- Job: cover the end of a jaw's shaft and the hub round it, on a small gripper. Datum: the shaft's axis at the hub's outer face.
- Shaft: flush with that face, with a 1.5 mm hole right through its 11 mm length. A second cap uses the other end.
- Hub: 4.3 mm radius and 2.1 mm thick. The jaw's arm leaves it over a sector of 82°.
- The cap turns with the jaw. The neighbouring jaw's axis is 11 mm away and carries an equal cap; a fixed shoulder stands 5.7 mm from the axis.
- Height above the hub's face: 1.5 mm at most.
- No load, but it must not shake off at 4 swings a second.
- 16,000 a year, from a mould without slides.

Sixteen thousand light covers a year call for a moulding, and I choose PA6, which is tough enough for a press-in peg.

The disc is 10 mm across. That leaves 1.0 mm between neighbouring caps and 0.7 mm to the shoulder. It is 0.6 mm thick, with its outer edge rounded.

A skirt of the same 0.6 mm wall reaches 1.5 mm down round the hub, 0.1 mm clear of it, and stops 0.6 mm before the hub's inner face. It is open over 85°, so the arm passes with about 1.5° to spare on each side, and the arm keeps the cap from turning. Skirt and peg both point the way the mould opens, and the skirt has 1° of draft.

The peg is 2.5 mm long, with three ribs on a 1.4 mm core. The ribs stand to 1.8 mm and are crushed in the 1.5 mm hole, which holds the cap without glue.

CAD program (build123d, mm):

```python
"""Hub cap."""

from math import cos, radians, sin
from build123d import *

EDGE = 0.2
LEAD = 0.3  # lead-in chamfers
DRAFT = 1  # on the skirt
PEG_HOLE = 1.5
WALL = 0.6
CAP_D = 10
SKIRT_H = 1.5
SKIRT_GAP = 85
PEG_L = 2.5
RIB_W, RIB_PRESS, RIB_ROOM = 0.3, 0.3, 0.1  # crush ribs stand over their hole's size, and the stem under it


def polar(r, angle):
    return r * cos(radians(angle)), r * sin(radians(angle))


def half_section(*corners):
    """Half section of a round piece about z, from (diameter, z) corners."""
    with BuildSketch(Plane.XZ) as section:
        with BuildLine():
            Polyline(*[(d / 2, z) for d, z in corners], close=True)
        make_face()
    return section.sketch


def ribbed_stem(hole, length, ribs):
    """A stem along -z whose ribs are crushed in the hole."""
    tips, core = hole + RIB_PRESS, hole - RIB_ROOM
    envelope = half_section((0, 0), (tips, 0), (tips, 2 * LEAD - length), (core - LEAD, -length), (0, -length))
    with BuildPart() as stem:
        with BuildSketch():
            Circle(core / 2)
            with PolarLocations(0, ribs):
                Rectangle(tips, RIB_W, align=(Align.MIN, Align.CENTER))
        extrude(amount=-length)
        revolve(envelope, Axis.Z, mode=Mode.INTERSECT)
    return stem.part


peg = ribbed_stem(PEG_HOLE, PEG_L, 3)
with BuildPart() as cap:
    with BuildSketch():
        Circle(CAP_D / 2)
    extrude(amount=WALL)
    fillet(cap.edges().sort_by(Axis.Z)[-1], EDGE)
    # Skirt round the hub, open towards +x for the jaw's arm
    with BuildSketch():
        Circle(CAP_D / 2)
        Circle(CAP_D / 2 - WALL, mode=Mode.SUBTRACT)
        Polygon((0, 0), polar(CAP_D, -SKIRT_GAP / 2), polar(CAP_D, SKIRT_GAP / 2), align=None, mode=Mode.SUBTRACT)
    extrude(amount=-SKIRT_H, taper=DRAFT)
    add(peg)

result = cap.part
```
